- Insulates the ceiling of one incubator chamber in a stack of three. The chamber may run at 55 °C with the one above at 8 °C.
- Datum: the ceiling sheet's upper face, the machine's midline and the rear face of the front frame.
- The ceiling is 984 mm wide and reaches 596 mm back. The housing's top sheet is 25 mm above it.
- Insulation boards at the sides and back rise 11.5 mm above the ceiling. The side boards are 991 mm apart; the back board starts 596 mm behind the frame.
- Two closed-end M4 rivet nuts stand 14 mm up from the ceiling, 400 mm to each side of the midline and 505 mm behind the frame. Their bodies are 6 mm across and bulge when set.
- It carries no load. The sheets round it are folded and welded, so the gap varies a little.
- It slides in from behind, after the housing has been welded together round the chamber and before the back board goes in.
- 1,200 pieces a year.

Two neighbouring chambers can differ by 47 K, and there are 25 mm between the sheets to deal with it. Rigid foam board fills most of that: 984 × 595 × 22 mm, sawn, since the outline is a plain rectangle and needs no mould.

At about 0.025 W/mK the board passes 0.025 × 0.585 m² / 0.022 m = 0.67 W/K. That is 31 W at 47 K, little enough for each chamber to hold its own temperature.

The remaining 3 mm takes up errors of folding and welding, so the housing doesn't crush the board. It is glued to the ceiling, which keeps the air gap on one side only.

Two 20 mm holes go right through at the rivet nuts. Without them the board would cover the nuts' holes in the ceiling, and the nuts, which stand 14 mm up, couldn't go in. The holes leave 7 mm all round each nut for its bulge and for errors of position.

The board can't slide in past nuts that are already set: it can rise only 3 mm, and they stand 14 mm up. So the ceiling's designer is asked to leave these two nuts out until the board is in. They are then set from inside the chamber, up through the ceiling and into the holes.

The part in OpenSCAD (millimetres):

```openscad
// Top foam. The origin is the middle of the housing's lower front edge:
// the ceiling's upper face lies at z = 503.5, the frame's rear face at y = 3.

$fn = 96;

DECK_H = 530;
SIDES = [-1, 1];
SKIN = 1;
SHEET = 1.5;
FRAME_T = 2;
FRAME_Y = SKIN + FRAME_T;
LINER_X = 492;
LINER_Y = 598;
CEILING_Z = 502.5;
FOAM_PLAY = 3;
BAFFLE_TOP_Y = 520;
CEILING_SCREWS = [for (s = SIDES) [s * 400, BAFFLE_TOP_Y - 12]];

module block(xs, ys, zs) {
    translate([min(xs), min(ys), min(zs)])
        cube([abs(xs[1] - xs[0]), abs(ys[1] - ys[0]), abs(zs[1] - zs[0])]);
}

// Holes that reach depth to both sides of the plane z.
module holes(z, spots, d, depth = 5) {
    for (p = spots)
        translate([p[0], p[1], z])
            cylinder(d = d, h = 2 * depth, center = true);
}

difference() {
    block([-LINER_X, LINER_X], [FRAME_Y, LINER_Y], [CEILING_Z + SKIN, DECK_H - SHEET - FOAM_PLAY]);
    holes(CEILING_Z, CEILING_SCREWS, 20, 30);  // clear of the rivet nuts, which are set once the board is in
}
```
